Behind the scanner slot of a white reception robot, this part forms the floor and back wall that hide the inside. Positions are from the wheel axle's middle (x across, distance ahead) and heights from the floor, in mm. The slot is open from 146 to 174 high and reaches back to 70 ahead. The cover below it has its rim at 146 and its inner face through (0,216), (141,202), (168,192), (192,169), (206,145), (216,122), (224,98) and (229,78). A deck with its underside at 200 offers M4 threads at (±48,58). The scanner, 77 across, rises through the floor at (0,140) and must see as far round as possible. Hands reach in and may press the front edge with 20 N. We need 600 a year.

Hanging the tray from the deck leaves the scanner's view free of supports. One 2 mm aluminium sheet does it with two bends: a floor level with the rim, a back wall, and a top flange 18 mm long under the deck's threads.

The floor stops 1.6 mm short of the cover, so the two don't rattle. Its 82 mm hole leaves 2.5 mm round the scanner. The wall stands at the very back of the slot, which keeps the view at about 210 degrees. At its ends it rises to 176 mm, just past the slot's upper edge; only the middle 132 mm continues to the deck.

The weak section is the top flange at its two screw holes. A 20 N press 156 mm ahead gives 3.1 N m, and over (132 − 9) × 2² / 6 = 82 mm³ that is 38 MPa, far below yield.

Edges within reach are broken by 0.3 mm, and white powder coating matches the covers.

CAD program (CadQuery, mm):

```python
"""Slot tray. The white floor and back wall of the scanner's slot. Ahead is -y."""

import math
import cadquery as cq

WALL = 3
SEAM_DRAFT = 2
FRONT_BAND = [(27, 240, 221, 21, 160, 41, 92), (42, 241, 223, 16, 172, 36, 100), (86, 241, 223, 16, 172, 36, 100), (146, 241, 219, 14, 174, 32, 112)]
BAND_TOP = 146
SLOT_END = -70
SCANNER_Y = -140
DECK_Z = 200
TRAY_SCREWS = [(s * 48, -58) for s in (1, -1)]
SHEET = 2
CLEAR = {3: 3.4, 4: 4.5, 5: 5.5, 6: 6.6}


def row_at(rows, z):
    """The sizes at height z: straight from row to row, and blended round each row."""
    blend = min(b[0] - a[0] for a, b in zip(rows, rows[1:])) / 4
    slopes = [[(v - u) / (b[0] - a[0]) for u, v in zip(a, b)] for a, b in zip(rows, rows[1:])]
    sizes = [v + s * (z - rows[0][0]) for v, s in zip(rows[0], slopes[0])]
    for row, below, above in zip(rows[1:], slopes, slopes[1:]):
        past = blend * math.log1p(math.exp((z - row[0]) / blend))
        sizes = [v + (q - p) * past for v, p, q in zip(sizes, below, above)]
    return sizes


def skin_point(rows, side, u, z):
    """A point of the front (side -1) or back (1). u runs from the middle (0) over the corner (1 to 2) to the seam (3)."""
    _, half, depth, crown, corner_x, corner, full = row_at(rows, z)
    nose, seam = cq.Vector(0, depth + crown), cq.Vector(half, 0)
    tip = cq.Vector(corner_x, nose.y - 2 * crown * corner_x / (corner_x - corner))
    flank = cq.Vector(half - full * math.tan(math.radians(SEAM_DRAFT)), full)
    a, b = tip + (nose - tip) * (corner / corner_x), tip + (flank - tip).normalized() * corner
    k = min(int(abs(u)), 2)
    p, q, r = [(cq.Vector(-a.x, a.y), nose, a), (a, tip, b), (b, flank, seam)][k]
    t = abs(u) - k if k else (abs(u) + 1) / 2
    at = p * (1 - t) ** 2 + q * (2 * t * (1 - t)) + r * (t * t)
    return cq.Vector(math.copysign(at.x, u), side * at.y, z)


def skin_normal(rows, side, u, z):
    across = skin_point(rows, side, min(u + 0.01, 3), z) - skin_point(rows, side, max(u - 0.01, -3), z)
    up = skin_point(rows, side, u, z + 2) - skin_point(rows, side, u, z - 2)
    return across.cross(up).normalized() * -side


def skin_at(rows, side, x, z, depth=0):
    """The point that lies depth under the skin at x and z."""
    low, high = -3, 3
    for _ in range(30):
        u = (low + high) / 2
        low, high = (u, high) if skin_point(rows, side, u, z).x < x else (low, u)
    return skin_point(rows, side, u, z) - skin_normal(rows, side, u, z) * depth


back = SLOT_END - 2 * SHEET
rim = [skin_at(FRONT_BAND, -1, x, BAND_TOP - 1, WALL + 1.6).toTuple()[:2] for x in (0, 142, 170, 194, 209, 219, 227, 232)]
half, rise = rim[-1][0], DECK_Z - BAND_TOP - 3 * SHEET

# Floor, with its front edge in arcs from left to right
front = [(-x, y) for x, y in rim[:0:-1]] + rim
floor = cq.Workplane("XY", origin=(0, 0, BAND_TOP - SHEET)).moveTo(*front[0])
for middle, end in zip(front[1::2], front[2::2]):
    floor = floor.threePointArc(middle, end)
floor = (
    floor.lineTo(half, back)
    .lineTo(-half, back)
    .close()
    .moveTo(0, SCANNER_Y)
    .circle(82 / 2)
    .extrude(SHEET)
)

# Back wall and the bend at its foot; inside radius SHEET
wall_bend = (
    cq.Workplane("XZ", origin=(0, back, BAND_TOP + SHEET))
    .moveTo(0, -1.5 * SHEET)
    .rect(2 * half, SHEET)
    .revolve(90, (0, 0), (1, 0))
)
wall = (
    cq.Workplane("XZ", origin=(0, SLOT_END, BAND_TOP + SHEET))
    .polyline([(-half, 0), (half, 0), (half, 28), (66, rise - 4), (66, rise), (-66, rise), (-66, rise - 4), (-half, 28)])
    .close()
    .extrude(SHEET)
)

# Screw flange under the deck and its bend
flange_bend = (
    cq.Workplane("XY", origin=(0, SLOT_END + SHEET, DECK_Z - 2 * SHEET))
    .moveTo(0, -1.5 * SHEET)
    .rect(2 * 66, SHEET)
    .revolve(90, (0, 0), (-1, 0))
)
flange = (
    cq.Workplane("XY", origin=(0, SLOT_END + SHEET, DECK_Z - SHEET))
    .box(2 * 66, 18, SHEET, centered=(True, False, False))
    .edges("|Z and >Y")
    .fillet(4)
    .faces(">Z")
    .workplane(origin=(0, 0, 0))
    .pushPoints(TRAY_SCREWS)
    .hole(CLEAR[4])
)

result = floor.union(wall_bend).union(wall).union(flange_bend).union(flange)
```
